Design the cross member that holds a belt conveyor's two side rails apart and supports the sheet on which the belt slides. Twelve go into each machine, 720 a year.

Heights are measured down from the rails' top faces, widths from the centreline, in mm.

- Rails: their inner faces are 594 apart, and flat from 8 down.
- Sliding sheet: its underside lies 8 down. Two M5 studs point down from it at each cross member, 256 to either side. They take nuts from below, and must still fit once the frame is together.
- Returning belt: it passes underneath, at its highest 47 down.

The heaviest case is the 41° slope, where the cross members stand 560 apart and 45 kg of goods lie along 3,760. One then carries 45 × 9.81 × cos 41° × 560/3,760 = 50 N of goods. Its share of the steel sheet, 4.6 kg, and of the belt, 1.2 kg, adds 5.8 × 9.81 × cos 41° = 43 N. That makes 93 N, spread over its length. The hall is dry, 5 to 40 °C.

Equal angle 30 × 30 × 4 in S235 comes as stock and only needs sawing, square, to 594 mm. The ends then meet the rails' flat inner faces and are welded there.

One leg lies flat under the sheet and the other hangs down to 38, which leaves 9 mm to the returning belt. Under 93 N spread over 594 mm the bending moment is 93 × 0.594/8 = 6.9 N m. With a section modulus of about 850 mm³ that is some 8 N/mm², so the load is no issue; the flat leg is there to seat the sheet and its nuts.

The two holes are 256 either side of the middle and 13 mm from the leg's edge. That is also 13 mm from the hanging leg, so a flanged M5 nut and its spanner have room. They are 7 mm wide for 5 mm studs, and drilled from a template after welding, so that weld shrinkage does not shift them. The tie is powder coated with the frame.

The part in OpenSCAD (millimetres):

```openscad
// Tie, drawn upside down: z points down from the underside of the bed, the sliding sheet.
// z = 0 lies 8 below the rails' top faces; the origin is on the angle's heel, midway between the rails.

$fn = 96;

NEAR = -1;
FAR = 1;
SIDES = [NEAR, FAR];
HALF_W = 300;  // to the outside of the webs
RAIL_T = 3;
TIE = 30;  // angle
TIE_T = 4;
TIE_HOLE = 13;  // the angle's holes from the toe
BED_STUD_X = 256;  // flush studs in the bed
TIE_HOLE_D = 7;  // their holes in the ties are drilled after welding
WEB_X = HALF_W - RAIL_T;
eps = 0.1;

module tie() {
    difference() {
        rotate([90, 0, 90])
            linear_extrude(height = 2 * WEB_X, center = true)
                polygon([[0, 0], [TIE, 0], [TIE, TIE_T], [TIE_T, TIE_T], [TIE_T, TIE], [0, TIE]]);
        for (side = SIDES)
            translate([side * BED_STUD_X, TIE - TIE_HOLE, -eps])
                cylinder(d = TIE_HOLE_D, h = TIE_T + 2 * eps);
    }
}

tie();
```
